A lid over the encoder of a servo motor, taken off for service. Heights run rearward from the joint with the motor's rear shield.

- Shield bore 73 mm, 5.5 mm deep; the joint must keep dust out (IP50) with a 1.5 mm O-ring
- Four M3 × 10 pan screws on a 41 mm radius at 45° and every 90° on; each must enter 7 mm
- The encoder, 50 mm across, ends at 7.3 mm and needs air behind it
- The motor's length limit leaves 36 mm behind the joint
- After years of heat the seal sticks, and a fitter has only a screwdriver
- About 110 °C inside
- 20,000 a year

At about 110 °C and this volume, an A380 die casting suits: one pull forms the dome, ears and screw holes, and only pilot and joint face are turned.

The cover stands 14 mm high with a 2.4 mm wall, so its inside lies at 11.6 and leaves 4.3 mm behind the encoder. The rim is 3 mm thick, which lets a 10 mm screw enter 7. It is 79 mm across, with four small ears that reach out to the screws, and the 69 mm dome leaves their heads clear.

A 5 mm pilot, 0.04 mm smaller than the bore, centres the cover. Its groove is 2 mm wide and leaves 1.15 mm under the bore for the O-ring, which seals there, so the screws needn't squeeze it.

Two notches under the rim, 7.7 mm wide and 1.2 high, take a screwdriver blade on opposite sides. They stop 0.9 mm outside the pilot and don't reach the seal.

The model, in CadQuery:

```python
"""Rear cover."""

import math
import cadquery as cq

STOCK = 0.5  # on the machined faces of die castings
LEAD_IN = 0.5
SPIGOT_L = 5
SPIGOT_PLAY = 0.04
GLAND_W = 2
GLAND_DEPTH = 1.15
GLAND_AT = 1.5
COVER_BORE = 73
COVER_SCREW_AT = 41
COVER_D, COVER_T, COVER_H, DOME_D, DOME_R, COVER_WALL, EAR_D, COVER_HOLE = 79, 3, 14, 69, 4, 2.4, 7.6, 3.7
EAR_FILLET = 2
PRY_W, PRY_H, PRY_AT = 8, 1.2, 37.3  # two notches under the rim take a blade


def tan(degrees):
    return math.tan(math.radians(degrees))


def turned(corners):
    """A half section through corners (radius, z) or (radius, z, corner radius), revolved about Z."""
    points = [c[:2] for c in corners]
    sketch = cq.Sketch().polygon(points + points[:1])
    for u, v, radius in (c for c in corners if len(c) == 3):
        sketch = sketch.reset().vertices(cq.selectors.NearestToPointSelector((u, v, 0))).fillet(radius)
    return cq.Workplane("XZ").placeSketch(sketch.reset()).revolve(360, (0, 0, 0), (0, 1, 0))


def spigot(d, root, way):
    """The turned outline of a spigot with its O-ring groove, from its root to its tip."""
    r = (d - SPIGOT_PLAY) / 2
    steps = [(r, 0), (r, GLAND_AT), (d / 2 - GLAND_DEPTH, GLAND_AT), (d / 2 - GLAND_DEPTH, GLAND_AT + GLAND_W), (r, GLAND_AT + GLAND_W),
             (r, SPIGOT_L - LEAD_IN), (r - LEAD_IN, SPIGOT_L)]
    return [(radius, root + way * z) for radius, z in steps]


def pry_notch():
    return (
        cq.Workplane("XY", origin=(PRY_AT + PRY_W / 2, 0, -3 * STOCK))
        .placeSketch(cq.Sketch().rect(PRY_W, PRY_W).vertices().fillet(1).reset())
        .extrude(3 * STOCK + PRY_H, taper=5)
    )


def rim_outline(z):
    """The round rim with four screw ears, blended into it by fillets."""
    rim, ear = COVER_D / 2, EAR_D / 2
    reach = rim + EAR_FILLET  # to the centre of a fillet
    a = math.acos((reach**2 + COVER_SCREW_AT**2 - (ear + EAR_FILLET) ** 2) / (2 * reach * COVER_SCREW_AT))
    share = ear / (ear + EAR_FILLET)
    # where a fillet meets the rim and the ear, for an ear on +x
    rim_x, rim_y = rim * math.cos(a), rim * math.sin(a)
    ear_x = COVER_SCREW_AT + share * (reach * math.cos(a) - COVER_SCREW_AT)
    ear_y = share * reach * math.sin(a)

    def at(degrees, x, y):
        c, s = math.cos(math.radians(degrees)), math.sin(math.radians(degrees))
        return (x * c - y * s, x * s + y * c)

    outline = cq.Workplane("XY", origin=(0, 0, z)).moveTo(*at(-45, rim_x, rim_y))
    for turn in (45, 135, 225, 315):
        outline = (
            outline.threePointArc(at(turn - 45, rim, 0), at(turn, rim_x, -rim_y))
            .tangentArcPoint(at(turn, ear_x, -ear_y), relative=False)
            .threePointArc(at(turn, COVER_SCREW_AT + ear, 0), at(turn, ear_x, ear_y))
            .tangentArcPoint(at(turn, rim_x, rim_y), relative=False)
        )
    return outline.close()


def rear_cover_casting():
    parting, tip, dome, pilot = -STOCK, -SPIGOT_L - STOCK, DOME_D / 2, COVER_BORE / 2
    crown = dome - (COVER_H - COVER_T) * tan(3)
    rim = rim_outline(parting).extrude(COVER_T - parting, taper=3)
    outside = turned([(0, tip), (pilot + 0.4, tip), (pilot + 0.6, parting, 0.6), (pilot + 1.5, parting), (pilot + 1.5, COVER_T), (dome, COVER_T, 1), (crown, COVER_H, DOME_R), (0, COVER_H)])
    inside = turned([(0, tip), (pilot - 3.2, tip), (dome - COVER_WALL + 0.2, COVER_T - 2, 5), (crown - COVER_WALL, COVER_H - COVER_WALL, DOME_R - COVER_WALL), (0, COVER_H - COVER_WALL)])
    hole = cq.Solid.makeCone(COVER_HOLE / 2 - 0.1, COVER_HOLE / 2 + 0.1, COVER_T - parting)
    holes = (
        cq.Workplane("XY", origin=(0, 0, parting))
        .polarArray(COVER_SCREW_AT, 45, 360, 4)
        .eachpoint(lambda loc: hole.moved(loc), True)
    )
    notch = pry_notch()
    return (
        rim.union(outside)
        .cut(inside)
        .cut(holes)
        .cut(notch)
        .cut(notch.rotate((0, 0, 0), (0, 0, 1), 180))
    )


result = rear_cover_casting().cut(
    turned([(COVER_D, 0), *spigot(COVER_BORE, 0, -1), (0, -SPIGOT_L), (0, -SPIGOT_L - 1), (COVER_D, -SPIGOT_L - 1)])
)
```
